Inside a servo, one piece carries the motor, sensor and gears. Sizes are from the case's centre, z up from its underside.

1. It lies on a frame at z 12 (cavity 38 x 17), inside a cover (38.9 x 17.8), whose posts press at z 13.4 round 2 mm screws at (±18, ±7.7).
2. Motor: 15 mm across, at (-10.7, 0), face at z 15.6, boss 5, two M1.6 holes 9 apart along y.
3. Fixed 1.2 mm pins at (-4.82, -2.65) and (-4.62, 3.5); their gears start at z 21.05 and 18.25.
4. A 2.8 x 2 bush at (1.48, 2.7), top at z 13.5, 107 N.
5. Output bearing 6 x 10 x 3 at (10.9, 0), underside at z 13.9, 166 N; its outer ring turns.
6. Below it, a 9.6 mm square potentiometer: bush 4 x 2, shaft 3, lug for a 1.7 mm screw at y -6.6, 2.7 down.
7. It must guide the cover, with sockets for 2 mm dowels at (2, -6.2) and (-15.5, 0), before pins reaching z 26.2 enter.
8. 50,000 yearly.

So many seats in fixed relation call for one moulding, and PA6-GF30 is stiff enough for them. The base form is a plate 1.4 thick.

The motor's face lies 3.6 above the plate's underside, so a hood with 0.9 mm walls and a 1.4 mm roof rises over it. Feet on this hood hold both fixed pins, in holes 0.01 tight.

The bearing turns by its outer ring, so its inner ring is pressed on a spigot of 6.06 mm. The spigot is hollow for the potentiometer's bush and shaft. At its root 166 N x 1.5 mm over a section modulus of 17 mm³ gives 15 MPa.

Ribs 0.9 wide and 1.4 deep stiffen the underside round the spigot and below the bush, frame the potentiometer and locate the plate in the frame.

The two dowels are 5.6 long and taper to 1.3 at the nose, so they find the cover before the pins do. The gate sits in a 0.4 mm pocket, where its stub touches nothing.

CAD program (CadQuery, mm):

```python
"""Deck."""

import cadquery as cq
from math import acos, atan2, cos, hypot, radians, sin, sqrt, tan

CASE_L = 41.0
CASE_W = 20.0
BASE_H, BAND_H = 3.0, 9.0
BAND_TOP = BASE_H + BAND_H
SHELL_L = 40.7
SHELL_W = 19.8
DRAFT, CORE_DRAFT = 0.8, 0.6
LEAD_IN = 0.3
SCREW_X = 18.0
SCREW_Y = 7.7
SCREW_CLEAR = 2.3
CORNERS = [(sx * SCREW_X, sy * SCREW_Y) for sx in (-1, 1) for sy in (-1, 1)]
RUNNING = 0.05
PRESS = 0.03
PIN_PRESS = 0.01
NYLON_PRESS = 0.06  # bearing rings on moulded seats, which stay tight over the mouldings' scatter
GATE_SINK, DECK_GATE_X, DECK_GATE_W = 0.4, 0.5, 3.0
WALL = 1.0
END_WALL = 0.9
ROOM_L = SHELL_L - 2 * END_WALL
ROOM_W = SHELL_W - 2 * WALL
INSIDE_R = 0.3
BUSH_BOSS_D = 4.4
BAND_WALL = 1.5
DECK_T, DECK_PLAY, RIB_T = 1.4, 0.12, 0.9
DECK_LIP_X, DECK_LIP_L, DECK_LIP_H, DECK_LIP_PLAY = 5.5, 18.0, 1.4, 0.15
DECK_TOP = BAND_TOP + DECK_T
PIN_FOOT_D, SHOULDER_D, SPIGOT_L, SPIGOT_BORE, POT_PLAY = 3.6, 7.2, 2.8, 3.2, 0.15
MOTOR_X = -10.7
MOTOR_D = 15.0
MOTOR_FACE = 15.6
MOTOR_PLAY = 0.1
MOTOR_BOSS_D = 5.0
MOTOR_HOLES = 9.0
MOTOR_SCREW = 1.6
HOOD_TOP = MOTOR_FACE + DECK_T
DOWELS = (((2.0, -6.2), DECK_TOP), ((-15.5, 0.0), HOOD_TOP))  # place, and the height of the foot
DOWEL_D, DOWEL_LAND, DOWEL_NOSE_D, DOWEL_L = 2.0, 2.2, 1.3, 5.6
STAGES = {1: (0.3, 9, 34), 2: (0.3, 9, 32), 3: (0.3, 9, 32), 4: (0.4, 9, 40)}
CENTRES = {stage: m * (small + large) / 2 for stage, (m, small, large) in STAGES.items()}
WHEEL_T = {1: 1.0, 2: 1.4, 3: 2.2, 4: 4.0}
PASSING, END_FLOAT, OVERHANG = 0.6, 0.15, 0.25  # between a wheel and the next; at each end of a gear; of a pinion below its mate
WHEEL_Z = {4: DECK_TOP + 0.5}  # undersides
for gear in (3, 2, 1):
    WHEEL_Z[gear] = WHEEL_Z[gear + 1] + WHEEL_T[gear + 1] + PASSING
PINION_Z = {gear: WHEEL_Z[gear + 1] - OVERHANG for gear in (1, 2, 3)}
BUSH_D, BUSH_L = 2.8, 2.0
LOWER_BUSH_Z = PINION_Z[3] - END_FLOAT - BUSH_L
PIN_D = {1: 1.2, 2: 1.2}
PIN_Z = {1: 17.5, 2: 16.2}
OUTPUT_X = 10.9
GEAR_3_Y = 2.7
GEAR_2_Y = 3.5
OUTPUT, MOTOR = (OUTPUT_X, 0.0), (MOTOR_X, 0.0)
AXIS = {3: (OUTPUT_X - sqrt(CENTRES[4] ** 2 - GEAR_3_Y ** 2), GEAR_3_Y)}
AXIS[2] = (AXIS[3][0] - sqrt(CENTRES[3] ** 2 - (GEAR_2_Y - GEAR_3_Y) ** 2), GEAR_2_Y)
REACH = hypot(AXIS[2][0] - MOTOR_X, GEAR_2_Y)  # wheel 2 passes the motor's pinion by 0.3, tip to tip
SWING = atan2(GEAR_2_Y, AXIS[2][0] - MOTOR_X) - acos((REACH ** 2 + CENTRES[1] ** 2 - CENTRES[2] ** 2) / (2 * REACH * CENTRES[1]))
AXIS[1] = (MOTOR_X + CENTRES[1] * cos(SWING), CENTRES[1] * sin(SWING))
LOWER_BEARING = (6.0, 10.0, 3.0)  # MR106ZZ: bore, outside, width; 218 N static, against 166 at stall on a 10 mm horn
POT_W = 9.6
POT_BUSH_D = 4.0
POT_BUSH_H = 2.0
POT_LUG_Y = -6.6
POT_LUG_DROP = 2.7
POT_SCREW = 1.7
POT_BOSS_D = 3.4


def disc(d, z, *places):
    return cq.Workplane("XY", origin=(0, 0, z)).pushPoints(places).circle(d / 2)


def drafted(d, z, at, height, draft=DRAFT):
    """A round boss or core that narrows from d at height z; it runs down if height is negative."""
    length = abs(height)
    return cq.Solid.makeCone(
        d / 2, d / 2 - length * tan(radians(draft)), length, cq.Vector(*at, z), cq.Vector(0, 0, height)
    )


def rounded_rect(length, width, r, at, z):
    outline = cq.Sketch().rect(length, width).vertices().fillet(r)
    return cq.Workplane("XY", origin=(*at, z)).placeSketch(outline)


def mouth(at, d, z, way=1, size=LEAD_IN):
    """The cone that breaks a hole's edge at height z; the hole runs up from there, or down if way is -1."""
    radii = (d / 2 + size, d / 2)[::way]
    return cq.Solid.makeCone(*radii, size, cq.Vector(*at, min(z, z + way * size)), cq.Vector(0, 0, 1))


def make_deck():
    pot_screw = (OUTPUT_X, POT_LUG_Y)
    deck = (
        cq.Workplane("XY", origin=(0, 0, BAND_TOP))
        .rect(ROOM_L - 2 * DECK_PLAY, ROOM_W - 2 * DECK_PLAY)
        .extrude(DECK_T, taper=CORE_DRAFT)
        .faces(">Z")
        .chamfer(LEAD_IN)
    )
    for x, y in CORNERS:  # the case screws pass its corners
        at = (x + SCREW_CLEAR / 2 * x / abs(x), y + SCREW_CLEAR / 2 * y / abs(y))
        deck = deck.cut(
            rounded_rect(2 * SCREW_CLEAR, 2 * SCREW_CLEAR, SCREW_CLEAR / 2, at, BAND_TOP).extrude(DECK_T, taper=-CORE_DRAFT)
        )
    # pocket for the gate
    deck = deck.cut(
        rounded_rect(DECK_GATE_W + 1, 2 * GATE_SINK, INSIDE_R, (DECK_GATE_X, ROOM_W / 2 - DECK_PLAY), BAND_TOP)
        .extrude(DECK_T, taper=-CORE_DRAFT)
    )

    # hood over the motor, with the bosses for gears 1 and 2
    hood_r, hood_h = MOTOR_D / 2 + MOTOR_PLAY + RIB_T, HOOD_TOP - BAND_TOP
    slope = tan(radians(CORE_DRAFT))
    hood = (
        cq.Workplane("XZ", origin=(*MOTOR, BAND_TOP))
        .polyline([
            (0, 0),
            (hood_r, 0),
            (hood_r - (hood_h - LEAD_IN) * slope, hood_h - LEAD_IN),
            (hood_r - hood_h * slope - LEAD_IN, hood_h),
            (0, hood_h),
        ])
        .close()
        .revolve(360, (0, 0, 0), (0, 1, 0))
    )
    deck = deck.union(hood)
    for gear in (1, 2):
        deck = deck.union(drafted(PIN_FOOT_D, DECK_TOP, AXIS[gear], PINION_Z[gear] - END_FLOAT - DECK_TOP))

    # dowels for the cover
    for at, foot in DOWELS:
        nose = cq.Solid.makeCone(
            DOWEL_D / 2, DOWEL_NOSE_D / 2, DOWEL_L - DOWEL_LAND, cq.Vector(*at, foot + DOWEL_LAND), cq.Vector(0, 0, 1)
        )
        deck = deck.union(disc(DOWEL_D, foot, at).extrude(DOWEL_LAND)).union(nose)

    # boss for the bush, and spigot for the lower bearing
    deck = (
        deck.union(disc(BUSH_BOSS_D, DECK_TOP, AXIS[3]).extrude(LOWER_BUSH_Z + BUSH_L - DECK_TOP))
        .union(drafted(BUSH_BOSS_D, BAND_TOP, AXIS[3], -DECK_LIP_H))
        .union(disc(SHOULDER_D, DECK_TOP, OUTPUT).extrude(WHEEL_Z[4] - DECK_TOP))
        .edges(cq.selectors.NearestToPointSelector((*OUTPUT, DECK_TOP)))
        .fillet(INSIDE_R)
    )
    deck = deck.union(
        disc(LOWER_BEARING[0] + NYLON_PRESS, WHEEL_Z[4], OUTPUT).extrude(SPIGOT_L).faces(">Z").chamfer(LEAD_IN)
    )

    # underside: lips in the band, ribs that stay the bush and the spigot, pocket and screw boss for the potentiometer
    inner_l, inner_w = CASE_L - 2 * (BAND_WALL + DECK_LIP_PLAY), CASE_W - 2 * (BAND_WALL + DECK_LIP_PLAY)
    pot_room = POT_W + POT_PLAY
    ribs = rounded_rect(pot_room + 2 * RIB_T, pot_room + 2 * RIB_T, RIB_T, OUTPUT, BAND_TOP).extrude(-DECK_LIP_H)
    for length, width, *places in (
        (DECK_LIP_L, RIB_T, (DECK_LIP_X, (inner_w - RIB_T) / 2), (DECK_LIP_X, (RIB_T - inner_w) / 2)),
        (RIB_T, POT_W, ((inner_l - RIB_T) / 2, 0)),
        (RIB_T, inner_w, (AXIS[3][0], 0), OUTPUT),
        (OUTPUT_X - AXIS[3][0], RIB_T, ((AXIS[3][0] + OUTPUT_X) / 2, AXIS[3][1])),
        (inner_l / 2 - OUTPUT_X, RIB_T, ((inner_l / 2 + OUTPUT_X) / 2, 0)),
    ):
        ribs = ribs.union(
            cq.Workplane("XY", origin=(0, 0, BAND_TOP)).pushPoints(places).rect(length, width).extrude(-DECK_LIP_H)
        )
    ribs = ribs.cut(
        cq.Workplane("XY", origin=(*OUTPUT, BAND_TOP)).rect(pot_room, pot_room).extrude(-DECK_LIP_H)
    )
    deck = deck.union(ribs).union(drafted(POT_BOSS_D, BAND_TOP, pot_screw, -POT_LUG_DROP))

    # holes
    deck = (
        deck.cut(drafted(MOTOR_D + 2 * MOTOR_PLAY, BAND_TOP, MOTOR, MOTOR_FACE - BAND_TOP, CORE_DRAFT))
        .cut(disc(MOTOR_BOSS_D + RUNNING, MOTOR_FACE, MOTOR).extrude(DECK_T))
        .cut(mouth(MOTOR, MOTOR_BOSS_D + RUNNING, MOTOR_FACE))
        .cut(
            disc(MOTOR_SCREW + 0.2, MOTOR_FACE, (MOTOR_X, -MOTOR_HOLES / 2), (MOTOR_X, MOTOR_HOLES / 2)).extrude(DECK_T)
        )
    )
    for gear in (1, 2):
        deck = deck.cut(disc(PIN_D[gear] - PIN_PRESS, PIN_Z[gear], AXIS[gear]).extrude(6)).cut(
            mouth(AXIS[gear], PIN_D[gear] - PIN_PRESS, PINION_Z[gear] - END_FLOAT, -1)
        )
    return (
        deck.cut(disc(BUSH_D - PRESS, LOWER_BUSH_Z, AXIS[3]).extrude(BUSH_L))
        .cut(mouth(AXIS[3], BUSH_D - PRESS, LOWER_BUSH_Z + BUSH_L, -1))
        .cut(disc(SPIGOT_BORE, BAND_TOP, OUTPUT).extrude(6))
        .cut(disc(POT_BUSH_D + POT_PLAY, BAND_TOP, OUTPUT).extrude(POT_BUSH_H + POT_PLAY))
        .cut(mouth(OUTPUT, POT_BUSH_D + POT_PLAY, BAND_TOP))
        .cut(disc(0.85 * POT_SCREW, BAND_TOP - POT_LUG_DROP, pot_screw).extrude(POT_LUG_DROP + DECK_T))
    )


result = make_deck()
```
